Design the wall that closes the back of a 2U server and lets its warm air out; 3,000 a year. Take x from the middle and z from the underside. It stands in a steel tub 434.6 mm wide inside, floor top at z 1.2, sides 87 high, running 12 mm past the wall's inner face. Sockets on a board at z 8 touch that face: VGA (31 x 12.5 mm) at x -70, network jacks (16 x 13.5) at -12 and 6, a port stack (19 x 31) at 35.5. Power supplies slide through right of x 68, below z 41.7. Inside go slot covers 18.4 mm high: two 120 long at x 155, z 53.5 and 73.8, M3 screws at x 210.2; two 79 long at x -54.4, z 48.5 and 68.8, screws at -19.6. The covers are vented over 102 x 12 and 60 x 12 mm, centred 1 mm left of their middles. A bracket's M3 screw comes at x 84, z 66. Outside, a vented hood covers x -192 to -100.

The supplies decide the outline: the wall is full height on the left, and right of x 68 it stops at z 41.7. Flanges turn back 12 mm at the top, floor and sides, ending level with the tub. Seven rivets through the floor and side flanges hold the wall.

The windows for the jacks and the port stack are slightly smaller than their shells, by 0.25 to 1 mm a side, so the wall frames them and leaves no gap. The VGA window alone would leave no way through for the socket's two jackscrews, 25 mm apart, and a cable's thumbscrews would have nothing to hold. So a 3.2 mm hole stands on each side of it, at x -82.5 and -57.5, z 14.3, with 0.9 mm of steel between hole and window. The jackscrews go in from outside once the board is in place. The slot windows are 12 mm high, which leaves a rim for the covers to lie on.

The space that remains is vented with 4 mm square holes at 5.2 mm pitch, 59% open within each field. The largest field, 16 by 14 holes, lies under the hood.

The sheet is 0.91 mm galvanised steel, turret punched and folded. That is less than two turns of an M3 thread, so the screw holes are drawn into collars 1 mm deep before tapping. The hood's four rivet holes are countersunk.

The model, in FreeCAD:

```python
"""Rear wall."""

import FreeCAD as App
import Part
from FreeCAD import Vector
from math import copysign, sqrt

T = 0.91
T_TUB = 1.21
CLEAR = 3.4
SINK = 4.5
THREAD = 3
COLLAR = 1.0  # height of a drawn, tapped collar
HALF = 218.5
DEPTH = 787
WALL_TOP = 87
INNER = HALF - T_TUB
FLOOR = T_TUB
REAR_Y, REAR_PITCH, REAR_HOLE = 775, 5.2, 4
REAR_VENTS = [(-146, 46, 16, 14), (-33, 30.5, 21, 3), (-8, 61, 2, 8), (8, 61, 3, 8), (39, 63, 7, 8), (70, 65, 3, 7), (56, 24, 3, 6)]
HOOD_X = (-192, -100)
SHELF_X = 68
SHELF_Z = 41.7
BRACKET_X = 92
BLANK_PITCH = 6
CARD_PITCH = 20.32
BLANKS = {"full": (120, 17, 155, 53.5), "low": (79.2, 10, -54.4, 48.5)}  # length, vent columns, x, z of the lower one
BOARD_T = 2
STANDOFF_H = 6
BOARD_TOP = STANDOFF_H + BOARD_T
VGA_X = -70
VGA_PITCH, VGA_HOLE = 25, 3.2  # jackscrews
LAN_X = (-12, 6)
STACK_X = 35.5

X, Y, Z = Vector(1, 0, 0), Vector(0, 1, 0), Vector(0, 0, 1)

# (x, z) on the rear face
HOOD_RIVETS = [(x, z) for x in (HOOD_X[0] - 7, HOOD_X[1] + 7) for z in (20, 74)]
BRACKET_SCREW = [(BRACKET_X - 8, 66)]
VGA_SCREWS = [(VGA_X + s * VGA_PITCH / 2, BOARD_TOP + 6.3) for s in (-1, 1)]
BLANK_SCREWS = [(x + length / 2 - 4.8, z + k * CARD_PITCH) for length, _, x, z in BLANKS.values() for k in (0, 1)]


def band(u, v, corner, dx, dy, length):
    """Sheet bent round a corner, with legs dx (along u) and dy (along v) measured from its outside."""
    a, b = copysign(T, dx), copysign(T, dy)
    s = sqrt(0.5)

    def at(x, y):
        return corner + u * x + v * y

    def line(p, q):
        return Part.LineSegment(at(*p), at(*q)).toShape()

    def arc(p, q, r):
        return Part.Arc(at(*p), at(*q), at(*r)).toShape()

    profile = Part.Wire([
        line((dx, 0), (2 * a, 0)),
        arc((2 * a, 0), (2 * a * (1 - s), 2 * b * (1 - s)), (0, 2 * b)),
        line((0, 2 * b), (0, dy)),
        line((0, dy), (a, dy)),
        line((a, dy), (a, 2 * b)),
        arc((a, 2 * b), (a * (2 - s), b * (2 - s)), (2 * a, b)),
        line((2 * a, b), (dx, b)),
        line((dx, b), (dx, 0)),
    ])
    return Part.Face(profile).extrude(u.cross(v) * length)


def rear(points, radius, length, y=REAR_Y):
    """Cylinders at points (x, z) on a plane parallel to the rear face."""
    return [Part.makeCylinder(radius, length, Vector(x, y, z), Y) for x, z in points]


def windows(centres, width, height):
    return [Part.makeBox(width, T, height, Vector(x - width / 2, REAR_Y, z - height / 2)) for x, z in centres]


edge, back = INNER - 2 * T, REAR_Y + T
flange = DEPTH - REAR_Y

wall = band(Y, Z, Vector(-edge, REAR_Y, WALL_TOP), flange, SHELF_Z - WALL_TOP, 2 * edge)
wall = wall.multiFuse([
    band(Y, Z, Vector(-edge, REAR_Y, FLOOR), flange, SHELF_Z - FLOOR, edge + SHELF_X),
    band(X, Y, Vector(-INNER, REAR_Y, FLOOR + 2 * T), INNER, flange, WALL_TOP - FLOOR - 4 * T),
    band(X, Y, Vector(INNER, REAR_Y, SHELF_Z), -INNER, flange, WALL_TOP - 2 * T - SHELF_Z),
]).removeSplitter()

# rivet holes in the floor and side flanges
holes = [Part.makeCylinder(CLEAR / 2, 5, Vector(x, 782, 0), Z) for x in (-208, -40, 50)]
holes += [Part.makeCylinder(CLEAR / 2, 5, Vector(-HALF, 782, z), X) for z in (20, 68)]
holes += [Part.makeCylinder(CLEAR / 2, 5, Vector(HALF, 782, z), -X) for z in (54, 74)]
wall = wall.cut(holes)

wall = wall.cut(rear(HOOD_RIVETS, CLEAR / 2, 5))
wall = wall.cut([Part.makeCone(SINK / 2, 0, SINK / 2, Vector(x, REAR_Y, z), Y) for x, z in HOOD_RIVETS])

# drawn and tapped collars
screws = BLANK_SCREWS + BRACKET_SCREW
wall = wall.multiFuse(rear(screws, (THREAD + T) / 2, COLLAR, back))
wall = wall.cut(rear(screws, THREAD / 2, 3))

openings = []
for _, columns, x, z in BLANKS.values():
    openings += windows([(x - 1, z), (x - 1, z + CARD_PITCH)], columns * BLANK_PITCH, 12)
openings += windows([(VGA_X, BOARD_TOP + 6.3)], 20, 11)  # ports
openings += rear(VGA_SCREWS, VGA_HOLE / 2, T)
openings += windows([(x, BOARD_TOP + 6.75) for x in LAN_X], 15, 13)
openings += windows([(STACK_X, BOARD_TOP + 15.5)], 17, 30)

# fields of square holes (middle, columns, rows)
for x, z, columns, rows in REAR_VENTS:
    centres = [
        (x + (i - (columns - 1) / 2) * REAR_PITCH, z + (j - (rows - 1) / 2) * REAR_PITCH)
        for i in range(columns)
        for j in range(rows)
    ]
    openings += windows(centres, REAR_HOLE, REAR_HOLE)

wall = wall.cut(openings)

result = wall
Part.show(result)
```
